- Holds the outer ring of a motor's rear bearing on its lip, so that an encoder disc on the shaft keeps its gap.
- Datum: the bracket's rear face. The bearing, 26 mm outside, stands 0.15 mm out of it.
- Thrust on the ring: 98 N from the shaft plus up to 60 N from a spring, 158 N rearward.
- Three M3 threads in the bracket, at radius 17.5 mm and 90°, 210°, 330°.
- A hub of 13 mm turns in the middle; the bearing's shield and inner ring must stay free.
- Room: a ring of 42.6 mm bore stands round it, with 5.8 mm posts at radius 19 and 40°, 140°, 270°. An LED's legs start 2.2 mm behind the datum.
- Clean, dry space, up to 100 °C; 100,000 a year.

158 N over three screws is 53 N each, so a flat plate will do: 1.5 mm DC01, pierced and blanked, tumbled and zinc plated. It ends 1.65 mm behind the bracket's face, clear of the LED's legs.

The disc is 30 mm across, which passes the posts by 1.1 mm. Its 21 mm bore lets it bear on about 2 mm of the outer ring's face and leaves 4 mm of air round the hub.

Three lobes, 6.6 mm wide, carry the 3.4 mm screw holes, with 1.6 mm of metal round each, a little more than the sheet's thickness. They reach a radius of 20.8 mm, inside the encoder's ring. Because the bearing stands proud, the screws bend the lobes slightly and the plate always presses on the ring. Fillets of 1.5 mm ease the corners where lobes meet disc.

CAD program (OpenSCAD, mm):

```openscad
// Bearing retainer; z = 0 lies on the bearing's outer ring, 0.15 mm behind the
// bracket's rear face, and z rises rearward.

$fn = 96;

M3_CLEAR = 3.4;
LIP_D = 21;
RETAINER_T = 1.5;
RETAINER_D = 30;
RETAINER_LOBE_R = 3.3;
RETAINER_SCREW_R = 17.5;
RETAINER_ANGLES = [90, 210, 330];

module retainer_outline() {
    offset(r = -RETAINER_T) offset(delta = RETAINER_T) {
        circle(d = RETAINER_D);
        for (a = RETAINER_ANGLES)
            rotate(a) hull() {
                translate([RETAINER_SCREW_R / 2, 0]) circle(RETAINER_LOBE_R);
                translate([RETAINER_SCREW_R, 0]) circle(RETAINER_LOBE_R);
            }
    }
}

module retainer() {
    linear_extrude(RETAINER_T)
        difference() {
            retainer_outline();
            circle(d = LIP_D);
            for (a = RETAINER_ANGLES)
                rotate(a) translate([RETAINER_SCREW_R, 0]) circle(d = M3_CLEAR);
        }
}

retainer();
```
